A drone of up to 10 kg lands on its belly on wet grass, sinking at 1.5 m/s, and this replaceable front skid may have to take the whole 11 J and spare what lies above. It continues the fuselage's rounded sides, 126 mm wide at most and down to about 149 mm below the propeller axis, under a 1.5 mm floor that lies 78 mm below the axis at 300 mm from the nose and rises forward at 5.5°; the floor has 25 mm locating holes at 110 and 225 mm from the nose, and a 33 mm deep pad follows behind 300 mm. A camera 419 mm from the nose and 134 mm below the axis should see forward to within 4° of level, and we need 300 a year plus spares.

Solid foam of this depth would be stiff and pass the shock on. I mould the skid hollow, with walls 14 mm thick (about 11.5 mm at the sloping rear end), so that it crushes softly: over 20 mm of crush, 11 J means a mean force of about 560 N. The real crush force has to be tested.

The hollow is open at the top, where the floor closes it, and its ends lean so that the mould's core draws out. Two tapered pillars rise through it. Their 24 mm tops enter the floor's holes and keep the skid from sliding back on touchdown.

The rear end is cut away at 30°. With an upright end at 300 mm the camera would first see past the skid at nearly 7° below level. The slope moves the lowest point forward to about 242 mm, and the angle drops to about 3°.

Water collects near that low point, so a 5 mm drain goes through at 247 mm.

The model, in build123d:

```python
"""Front skid."""

import functools
import math
from bisect import bisect
from build123d import *

FLOOR_PLY = 1.5
HULL = [
    (0, 27.5, -27.5, 27.5, 0, 2, 2), (3, 33, -37, 33, -1, 2.1, 2), (10, 41, -49, 39, -2, 2.3, 2),
    (25, 50, -66, 46, -5, 2.4, 2.1), (60, 58, -93, 57, -12, 2.5, 2.2), (120, 62, -120, 72, -17, 2.6, 2.3),
    (220, 63, -142, 88, -18, 2.7, 2.5), (320, 63, -149, 94, -18, 2.8, 2.8), (450, 63, -148, 94, -17, 2.8, 3.2),
    (570, 63, -141, 87, -15, 2.8, 3.2), (680, 63, -132, 69, -12, 2.7, 3), (760, 60, -118, 55, -9, 2.6, 2.8),
    (820, 53, -92, 48, -6, 2.6, 2.4), (880, 47, -67, 43, -3, 2.6, 2.1), (1000, 38, -45, 37, 0, 2.4, 2),
    (1200, 31, -29, 33, 2, 2.2, 2), (1450, 27, -21, 30, 4, 2.2, 2), (1620, 24, -16, 29, 6, 2.1, 2),
    (1700, 21, -11, 26, 6, 2, 2),
]
BOOM_JOINT = 965
SEAM_Z, SEAM_KINK, SEAM_SLOPE = -78, 300, 5.5  # the pads' seam is level aft of the kink and rises to the nose
BAY_UNDERSIDE = -111
FRONT_SKID_RAKE = 30  # of the front skid's rear face
SKID_KEYS, SKID_KEY_D, SKID_WALL = ((110, 225), (675, 750)), 24, 14  # the skids are hollow, so that they crush softly
DRAINS, DRAIN_D = {"front skid": 247, "bay pad": 372, "rear skid": 648}, 5


def between(rows, at, warp=float):
    """The row at any place, on curves that pass through the given rows and never overshoot them."""
    keys = [warp(r[0]) for r in rows]
    rates = [[(v - u) / (q - p) for u, v in zip(a[1:], b[1:])] for a, b, p, q in zip(rows, rows[1:], keys, keys[1:])]
    slopes = [rates[0], *([2 * p * q / (p + q) if p * q > 0 else 0 for p, q in zip(a, b)] for a, b in zip(rates, rates[1:])), rates[-1]]
    k = min(max(bisect(keys, warp(at)) - 1, 0), len(rows) - 2)
    h = keys[k + 1] - keys[k]
    t = (warp(at) - keys[k]) / h
    return [(1 + 2 * t) * (1 - t) ** 2 * a + t * (1 - t) ** 2 * h * p + t * t * (3 - 2 * t) * b + t * t * (t - 1) * h * q
            for a, b, p, q in zip(rows[k][1:], rows[k + 1][1:], slopes[k], slopes[k + 1])]


def nose_warp(y):
    """Spreads the stations of the blunt nose."""
    return math.sqrt(y + 4)


@functools.cache
def hull_row(y):
    return between(HULL, y, nose_warp)


def hull_point(y, angle, inset=0):
    """A point of the hull's section; angle runs from -90 at the keel to 90 at the top, and inset is square to the skin."""
    if inset:
        point = hull_point(y, angle)
        normal = (hull_point(y, angle + 1) - hull_point(y, angle - 1)).cross(hull_point(y + 0.5, angle) - hull_point(y - 0.5, angle)).normalized()
        inward = Vector(normal.X, 0, normal.Z)
        return point + inward * (inset / inward.length ** 2)
    half, keel, top, widest, above, below = hull_row(y)
    sin, cos = math.sin(math.radians(angle)), math.cos(math.radians(angle))
    high, power = (top - widest, above) if sin > 0 else (widest - keel, below)
    reach = (abs(sin) ** power + abs(cos) ** power) ** (-1 / power)
    return Vector(half * reach * cos, y, widest + high * reach * sin)


def hull_section(y, inset, skirt):
    points = [hull_point(y, a, inset) for a in range(-90, 91, 10)]
    ways = [Vector(points[1].X, 0, 0), Vector(-points[-2].X, 0, 0)]
    side = Edge.make_spline(points, ways, parameters=list(range(19)), scale=False)
    if skirt is None:
        return Wire([side, side.mirror(Plane.YZ)])
    back = [points[-1], *([points[-1] + (-skirt, 0, skirt / 8), points[0] - (skirt, 0, skirt / 8)] if skirt else []), points[0]]
    return Wire([side, *(Edge.make_line(a, b) for a, b in zip(back, back[1:]))])


@functools.cache
def hull(start, end, inset=0, skirt=None):
    """The hull between two stations. With a skirt it is the left half only, carried that far past the centre plane."""
    stations = [start]
    while stations[-1] < end or len(stations) < 6:
        stations.append(stations[-1] + min(2 + stations[-1] / 8, 18, (end - start) / 5))
    stretch = (end - start) / (stations[-1] - start)
    return Solid.make_loft([hull_section(start + (y - start) * stretch, inset, skirt) for y in stations])


def rod(d, start, end):
    way = Vector(end) - Vector(start)
    return Solid.make_cylinder(d / 2, way.length, Plane(start, z_dir=way))


def across(outline, x0=-100, x1=100):
    """A side view, as (y, z) corners, carried across the aircraft."""
    return Solid.extrude(Face(Wire.make_polygon([(x0, y, z) for y, z in outline])), (x1 - x0, 0, 0))


def seam_z(y):
    return SEAM_Z + max(SEAM_KINK - y, 0) * math.tan(math.radians(SEAM_SLOPE))


def under_seam(lift=0):
    """All that lies below the pads' seam."""
    return across([(-10, seam_z(-10) + lift), (SEAM_KINK, SEAM_Z + lift), (BOOM_JOINT, SEAM_Z + lift), (BOOM_JOINT, -200), (-10, -200)])


def front_skid_outline():
    heel = (SEAM_KINK - 70 / math.tan(math.radians(FRONT_SKID_RAKE)), BAY_UNDERSIDE - 70)
    return [(0, seam_z(0)), (SEAM_KINK, SEAM_Z), (SEAM_KINK, BAY_UNDERSIDE), heel, (0, heel[1])]


def skid_keys(stations):
    """Pillars in a skid's hollow, whose tops key into the floor."""
    return [Solid.make_cone(SKID_KEY_D / 2 + 3, SKID_KEY_D / 2, 80, Plane((0, y, seam_z(y) - 77))) & under_seam(FLOOR_PLY) & hull(y - 20, y + 20, SKID_WALL / 2) for y in stations]


def skid_hollow(front, rear):
    """Its ends, given as (y, z) corners from the top down, lean for the mould."""
    return hull(front[0][0] - 2, rear[0][0] + 2, SKID_WALL) & across([*front, *rear[::-1]])


def drain(pad):
    return rod(DRAIN_D, (0, DRAINS[pad], -160), (0, DRAINS[pad], SEAM_Z + 1))


def moulded_front_skid():
    with BuildPart() as skid:
        add(hull(0, SEAM_KINK + 10))
        add(across(front_skid_outline()), mode=Mode.INTERSECT)
        lean = [(y - SKID_WALL - 2, z + 4) for y, z in front_skid_outline()[2:4]]
        add(skid_hollow([(50, -45), (60, lean[1][1])], [(SEAM_KINK - SKID_WALL, -45), *lean]), mode=Mode.SUBTRACT)
        add(skid_keys(SKID_KEYS[0]))
    return skid.part


with BuildPart() as skid:
    add(moulded_front_skid())
    add(drain("front skid"), mode=Mode.SUBTRACT)

result = skid.part
```
